This part is the base of a boxing robot's torso. It joins the torso to the waist motor and carries the battery.

Datum: waist axis, underside of the part; x to the rear, y to the side.

- Waist disc below: 20 mm across, eight M2 threads on a 14 mm circle, centre screw head 7.97 mm wide and 1.6 mm proud.
- Thrust shim round that disc: 35 mm across with a 20.2 mm bore, flush with the disc's face. The underside of the part rests on it, and it takes the push of a tipping load.
- Front and back walls: inner faces at x = -35 and 31. Their feet lie on the floor, with M2 threads at x = -28 and 24, y = ±24.
- Battery: 70 mm across, 60 mm deep, 20 mm high, 145 g, on a 5 mm pad, centred at x = -2. A strap 10 mm wide and 1 mm thick goes round it lengthwise.
- A lead clip needs an M2 thread on one side at x = 20, z = 7.
- Loads: 2.45 N m about the axis, 4.3 N m tipping.
- 300 a year.

One folded tray can carry the disc, the walls and the battery, so I cut it from 2 mm 5052-H32 and fold up a rim on each side. It is 65 mm long, which leaves 0.5 mm to each wall.

The waist hangs on this one disc, so all eight screws are used. At about 700 N each they hold 8 x 700 x 0.2 x 7 mm = 7.8 N m by friction, three times the motor's torque. An 8 mm eye, reamed to fit the centre screw's head, centres the floor. One of the eight holes is drilled close, at 2.15 mm, to set its angle.

The rims stand 10.5 mm high, 3.5 mm above the bottom of the padded battery, so it can't slide out sideways. They also stiffen the plate. A 12 mm wide slot through each rim and its fold lets the strap pass, under a bridge of 2.5 mm. Each rim has two M2 threads, and one of the four takes the lead clip.

The part in CadQuery (millimetres):

```python
"""Torso floor."""

import cadquery as cq

T = 2
M2 = 2
M2_FITTED = 2.15
M2_CLEAR = 2.4
DISC_PCD = 14
DISC_EYE = 8
CHEST_X = -37
BACK_X = 33
TORSO_W = 77
RIM_H = 10.5
FLOOR_BOLT_IN, FLOOR_BOLT_Y = 9, 24
MIDDLE = (CHEST_X + BACK_X) / 2
RIM_SLOT_W, RIM_SLOT_H, RIM_HOLE_X, RIM_HOLE_Z = 12, 8, 22, 7
UP = (True, True, False)


def disc_holes():
    """What mates with a servo disc: a reamed eye for its pilot, and eight M2 holes on a 14 circle, of which one is drilled close, in one jig with the eye, and clocks the bracket."""
    return (
        cq.Workplane("XY")
        .circle(DISC_EYE / 2)
        .polarArray(DISC_PCD / 2, 45, 360, 1)
        .circle(M2_FITTED / 2)
        .polarArray(DISC_PCD / 2, 90, 270, 7)
        .circle(M2_CLEAR / 2)
        .extrude(T)
    )


def floor_bolts():
    return [(x, y) for x in (CHEST_X + FLOOR_BOLT_IN, BACK_X - FLOOR_BOLT_IN) for y in (-FLOOR_BOLT_Y, FLOOR_BOLT_Y)]


length, flat = BACK_X - CHEST_X - 2 * T - 1, TORSO_W / 2 - 2 * T

# a channel: the floor with a rim folded up along each side
inside = (
    cq.Workplane("XY", origin=(MIDDLE, 0, T))
    .box(length + 2, 2 * (flat + T), RIM_H, centered=UP)
    .edges("|X and <Z")
    .fillet(T)
)
floor = (
    cq.Workplane("XY", origin=(MIDDLE, 0, 0))
    .box(length, TORSO_W, RIM_H, centered=UP)
    .edges("|X and <Z")
    .fillet(2 * T)
    .cut(inside)
    .edges("|Y and >Z")
    .fillet(2)
)

rim_holes = (
    cq.Workplane("XZ", origin=(MIDDLE, 0, 0))
    .pushPoints([(-RIM_HOLE_X, RIM_HOLE_Z), (RIM_HOLE_X, RIM_HOLE_Z)])
    .circle(M2 / 2)
    .extrude(TORSO_W, both=True)
)
bolt_holes = cq.Workplane("XY").pushPoints(floor_bolts()).circle(M2_CLEAR / 2).extrude(T)
floor = floor.cut(rim_holes).cut(disc_holes()).cut(bolt_holes)

rim_slots = (
    cq.Workplane("XY")
    .pushPoints([(MIDDLE, flat), (MIDDLE, -flat)])
    .rect(RIM_SLOT_W, 20)
    .extrude(RIM_SLOT_H)
)
floor = floor.cut(rim_slots)  # the rim's slot runs on through the fold

result = floor
```
